A plastic mesh belt turns round the ends of a paddy robot's track on free-running discs, 80 of which are needed a year. Measured from the hub's inner end, the disc rolls on a belt rib 5 mm wide whose middle lies at 10 mm, with a rolling radius of 50 mm; guide lugs 8 mm high stand on the belt up to 6.5 mm and must keep the belt on without rubbing all the time. Two flanged plain bushes, 10 mm outside and 9 mm deep in the bore, carry it on a fixed axle that leaves 23.6 mm between their flanges, and the worst load is 157 N on one disc, in mud and grit.

Eighty a year do not pay for a mould, so the disc is turned from a slice of acetal rod. Acetal takes up little water and runs quietly on the plastic belt.

The rim is 5 mm wide, the same as the belt's rib. Its back lies at 7.5 mm, 1 mm clear of the lugs, so they touch only when the belt wanders. The 23 mm hub has 0.3 mm of end play each way, which leaves at least 0.7 mm of that. The crown bulges outward to the 23 mm hub and brings the load into both bushes. The inner one takes about 95 N of the 157, or 1.3 MPa on an 8 mm journal.

Ten pockets, 3.5 mm deep, are milled into the back between radii of 13 and 46 mm. They leave ribs 2 mm wide and a skin that thins to about 1.6 mm near the rim. The bore is 9.97 mm, so the bushes press in, and the rim's edges are broken 0.3 mm.

The part in FreeCAD (millimetres):

```python
"""End wheel disc."""

import math
import FreeCAD as App
import Part
from FreeCAD import Vector

END_R = 50
RIB_W = 5
RIB_PITCH = 24
BUSH_OD = 10
HUB_L = 23
HUB_R = 9
BUSH_SEAT = BUSH_OD - 0.03
END_HUB_Y = 26
TREAD_Y = 1.5 * RIB_PITCH - RIB_W / 2
END_BACK = TREAD_Y - END_HUB_Y
END_DISC = [(BUSH_SEAT / 2, 0), (HUB_R, 0), (HUB_R, END_BACK), (END_R, END_BACK), (END_R, END_BACK + RIB_W), (47, END_BACK + RIB_W), (16, END_BACK + 7), (13, HUB_L), (BUSH_SEAT / 2, HUB_L)]
RIM_BREAK = 0.3
END_POCKETS = (10, 13, 46)
POCKET_H, POCKET_CORNER, DISC_RIB = 3.5, 3.2, 2


def disc_pocket(count, inner, outer):
    """The room between two ribs, about +x."""
    half = math.pi / count

    def corner(arc_r, centre_r):
        """Upper corner rounding: its end on the arc, its middle, its end on the rib."""
        angle = half - math.asin((DISC_RIB / 2 + POCKET_CORNER) / centre_r)
        direction = Vector(math.cos(angle), math.sin(angle), 0)
        centre = direction * centre_r
        on_arc = direction * arc_r
        on_rib = centre + Vector(-math.sin(half), math.cos(half), 0) * POCKET_CORNER
        middle = centre + (on_arc + on_rib - centre * 2).normalize() * POCKET_CORNER
        return on_arc, middle, on_rib

    def flip(p):
        return Vector(p.x, -p.y, p.z)

    out_arc, out_mid, out_rib = corner(outer, outer - POCKET_CORNER)
    in_arc, in_mid, in_rib = corner(inner, inner + POCKET_CORNER)
    curves = [
        Part.Arc(flip(out_arc), Vector(outer, 0, 0), out_arc),
        Part.Arc(out_arc, out_mid, out_rib),
        Part.LineSegment(out_rib, in_rib),
        Part.Arc(in_rib, in_mid, in_arc),
        Part.Arc(in_arc, Vector(inner, 0, 0), flip(in_arc)),
        Part.Arc(flip(in_arc), flip(in_mid), flip(in_rib)),
        Part.LineSegment(flip(in_rib), flip(out_rib)),
        Part.Arc(flip(out_rib), flip(out_mid), flip(out_arc)),
    ]
    return Part.Face(Part.Wire([c.toShape() for c in curves]))


profile = END_DISC
back = END_BACK
pockets = END_POCKETS

points = [Vector(r, 0, z) for r, z in profile]
disc = Part.Face(Part.makePolygon(points + points[:1])).revolve(Vector(0, 0, 0), Vector(0, 0, 1), 360)
rim = max(r for r, _ in profile)
disc = disc.makeChamfer(RIM_BREAK, [e for e in disc.Edges if isinstance(e.Curve, Part.Circle) and abs(e.Curve.Radius - rim) < 0.01])

pocket = disc_pocket(*pockets).translated(Vector(0, 0, back)).extrude(Vector(0, 0, POCKET_H))
disc = disc.cut([pocket.rotated(Vector(0, 0, 0), Vector(0, 0, 1), i * 360 / pockets[0]) for i in range(pockets[0])])

result = disc
Part.show(result)
```
